This part closes the oil-filled gear train on the crawler's right flank and carries three wheel axles. Measure from the middle axle and the flank.

- Flank: 70 mm high, from 212 behind to 179 ahead, with a half-round front. Its seal cord runs 24.1 mm above and below the axle line; screws may stand only outside it.
- Axles: at -144, 0 and 144. Each needs a needle cup 20 × 26 × 12, a seal 20 × 30 × 6 outside that, and 0.6 mm of depth for a 32 mm thrust washer.
- Six 8 mm idler pins, at 36, 72 and 108 to either side, stand 3.5 mm out of the flank and need support.
- The turning hubs leave a space 37 mm across and 20.3 mm deep round each axle. At the front and rear axles the wheels also turn 8 mm off the flank, in a ring 60 to 80 mm across.

A drop puts 6.2 kN on a needle cup. Oil is levelled through this part at axle height, behind the rear axle. Sewage outside, up to 1 bar. We need 120 a year.

Bearing and seal need about 19 mm of depth, but the rest only has to be a stiff lid. I mill it from stainless 304 plate: 6 mm thick, with three bosses 36 mm across and 19.5 mm high. They clear the hubs by 0.5 mm all round and leave 3 mm of wall outside the seal.

Each bore steps from the washer's 33 mm recess to a tight 25.98 mm cup seat. A 23 mm land then separates cup and seal, which go in from opposite sides.

The idler pins enter blind holes 3.7 mm deep. That supports their ends and leaves 2.3 mm of unbroken plate against the water.

Fifteen M4 screws follow the edge, mostly 29.5 mm from the axle line, so their holes lie outside the cord. Fourteen heads are sunk into counterbores, and the lower rear one is countersunk. The level plug is M10 × 1, 196 mm behind the middle axle.

CAD program (build123d, mm):

```python
"""Right side plate."""

from dataclasses import dataclass
from math import cos, radians, sin, tan
from build123d import *

RIGHT = -1
DOWN = (0, 0, -1)
AXLE_PITCH = 144
REAR, MIDDLE, FRONT = -AXLE_PITCH, 0, AXLE_PITCH
BODY_H = 35
BODY_REAR = -212
PLATE_T, PLATE_CORNER, PLATE_EDGE = 6, 6, 2
BOSS_D, BOSS_H, LEVEL_PLUG_X = 36, 19.5, -196  # the bosses' height is over the flank
PLATE_SCREW_X, PLATE_SCREW_Z, PLATE_CORNER_X = 25, 29.5, -199
SEAT_GRIP, CUP_GRIP = 0.01, 0.02  # a pressed bearing's seat is so much smaller than its ring; a drawn cup's or a wrapped bush's (N6)
LEAD_IN = 0.5  # chamfer at the mouth of a seat
TRAIN_MODULE = 1.5
TRAIN_TEETH = 24
TRAIN_PLAY = 0.5
TRAIN_STEP = TRAIN_MODULE * TRAIN_TEETH
IDLER_X = [axle + k * TRAIN_STEP for axle in (REAR, MIDDLE) for k in (1, 2, 3)]
JOURNAL_D = 20
END_FLOAT = 0.1
AXLE_NEEDLES = (JOURNAL_D, 26, 12)
THRUST_WASHER = (JOURNAL_D + 0.1, 32, 1)
AXLE_SEAL = (JOURNAL_D, 30, 6)
COARSE = {2: 0.4, 2.5: 0.45, 3: 0.5, 4: 0.7, 5: 0.8, 6: 1, 8: 1.25}
DRILL_POINT = 140


@dataclass
class Holes:
    """A group of like holes: their mouths, the way in, diameter and depth."""

    name: str
    at: list
    way: tuple
    d: float
    depth: float
    tapped: float = 0  # length of thread
    pitch: float = 0  # if not coarse
    reamed: bool = False
    head: tuple = ()  # counterbore: diameter, depth
    sink: float = 0  # countersink's diameter
    through: bool = False
    point: float = DRILL_POINT

    @property
    def core(self):
        """Diameter of the drill."""
        return round(self.d - (self.pitch or COARSE[self.d]), 2) if self.tapped else round(self.d - 0.2, 1) if self.reamed else self.d

    @property
    def drilled(self):
        """Depth of the drill's full diameter."""
        return self.depth + (0.8 if self.reamed and not self.through else 0)

    def outline(self):
        sized = self.tapped or self.depth
        if self.head:
            mouth = [(self.head[0], 0), self.head, (self.d, self.head[1])]
        elif self.sink:
            mouth = [(self.sink, 0), (self.d, (self.sink - self.d) / 2)]
        else:
            mouth = [(self.d, 0)]
        core = [(self.core, sized), (self.core, self.drilled)] if self.drilled > sized else []
        point = 0 if self.through else self.core / 2 / tan(radians(self.point / 2))
        return list(dict.fromkeys([(0, 0), *mouth, (self.d, sized), *core, (0, self.drilled + point)]))


def corners(profile):
    """A turned profile's points (diameter, height, and a chamfer if there is one) as (radius, height)."""
    points = [Vector(p[0] / 2, p[1]) for p in profile]
    out = []
    for k, (given, p) in enumerate(zip(profile, points)):
        neighbours = (points[k - 1], points[(k + 1) % len(points)])
        out += [p + (q - p).normalized() * given[2] for q in neighbours] if len(given) > 2 else [p]
    return [(p.X, p.Y) for p in out]


def half_section(profile):
    with BuildSketch(Plane.XZ) as sketch:
        with BuildLine():
            Polyline(*corners(profile), close=True)
        make_face()
    return sketch.sketch


def turned(profile):
    with BuildPart() as part:
        revolve(half_section(profile), Axis.Z)
    return part.part


def drill(groups):
    """Cuts the holes in the piece being built."""
    for holes in groups:
        hole = turned(holes.outline())
        add([Plane(tuple(at), z_dir=holes.way).location * hole for at in holes.at], mode=Mode.SUBTRACT)


def polar(r, angle):
    return (r * cos(radians(angle)), r * sin(radians(angle)))


def sunk_d(d):
    return round(2.24 * d, 2)


PLATE_SCREWS = [(x, hand * PLATE_SCREW_Z) for x in [axle + way * PLATE_SCREW_X for axle in (REAR, MIDDLE, FRONT) for way in (-1, 1)][:-1] for hand in (-1, 1)]
PLATE_SCREWS += [(FRONT + x, z) for x, z in (polar(PLATE_SCREW_Z, -45), polar(PLATE_SCREW_Z, 45))]
PLATE_SCREWS += [(x, PLATE_SCREW_Z) for x in (PLATE_CORNER_X, AXLE_PITCH / 2)]
PLATE_SUNK_SCREW = (PLATE_CORNER_X, -PLATE_SCREW_Z)


def flank_outline(corner=0):
    with BuildSketch() as sketch:
        with Locations((BODY_REAR, 0)):
            Rectangle(FRONT - BODY_REAR, 2 * BODY_H, align=(Align.MIN, Align.CENTER))
        if corner:
            fillet(sketch.vertices().group_by(Axis.X)[0], corner)
        with Locations((FRONT, 0)):
            Circle(BODY_H)
    return sketch.sketch


def pressed_seat(d, width, relief=None, grip=SEAT_GRIP):
    """A blind seat with its lead-in, here for an idler pin's end. Relief, if given, is room behind a bearing's inner ring."""
    d -= grip
    floor = [(relief[0], width), (relief[0], width + relief[1]), (0, width + relief[1])] if relief else [(0, width)]
    return turned([(0, 0), (d + 2 * LEAD_IN, 0), (d, LEAD_IN), (d, width), *floor])


PLATE_LAND_D, PLATE_SCREW_SEAT, PLATE_PIN_HOLE = 23, 3.6, (8.04, 3.7)
THRUST_SEAT = (THRUST_WASHER[1] + 1, THRUST_WASHER[2] + END_FLOAT - TRAIN_PLAY)  # diameter and depth
CUP_AT, AXLE_SEAL_AT = THRUST_SEAT[1] + 0.1, BOSS_H - AXLE_SEAL[2]
CUP_SEAT_D, CUP_END = AXLE_NEEDLES[1] - CUP_GRIP, CUP_AT + AXLE_NEEDLES[2]
AXLE_BORE = [
    (0, 0), (THRUST_SEAT[0], 0), THRUST_SEAT, (CUP_SEAT_D, THRUST_SEAT[1], LEAD_IN), (CUP_SEAT_D, CUP_END), (PLATE_LAND_D, CUP_END),
    (PLATE_LAND_D, AXLE_SEAL_AT), (AXLE_SEAL[1], AXLE_SEAL_AT), (AXLE_SEAL[1], BOSS_H - LEAD_IN), (AXLE_SEAL[1] + 2 * LEAD_IN, BOSS_H), (0, BOSS_H),
]


def side_plate_holes(side):
    """In the plate's own frame z points outward, so y is up on the right and down on the left."""
    face = lambda points: [(x, -side * z, PLATE_T) for x, z in points]
    level_plug = Holes("level plug", face([(LEVEL_PLUG_X, 0)]), DOWN, 10, PLATE_T, tapped=PLATE_T, pitch=1, through=True)
    return [
        Holes("plate screws", face(PLATE_SCREWS), DOWN, 4.5, PLATE_T, head=(8, PLATE_T - PLATE_SCREW_SEAT), through=True),
        Holes("corner screw", face([PLATE_SUNK_SCREW]), DOWN, 4.5, PLATE_T, sink=sunk_d(4), through=True),
    ] + [level_plug] * (side == RIGHT)


side = RIGHT

with BuildPart() as plate:
    extrude(flank_outline(PLATE_CORNER), PLATE_T)
    chamfer(plate.edges().group_by(Axis.Z)[-1], PLATE_EDGE)
    with Locations([(x, 0) for x in (REAR, MIDDLE, FRONT)]):
        Cylinder(BOSS_D / 2, BOSS_H, align=(Align.CENTER, Align.CENTER, Align.MIN))
        add(turned(AXLE_BORE), mode=Mode.SUBTRACT)
    with Locations([(x, 0) for x in IDLER_X]):
        add(pressed_seat(*PLATE_PIN_HOLE, grip=0), mode=Mode.SUBTRACT)
    drill(side_plate_holes(side))

result = plate.part
```
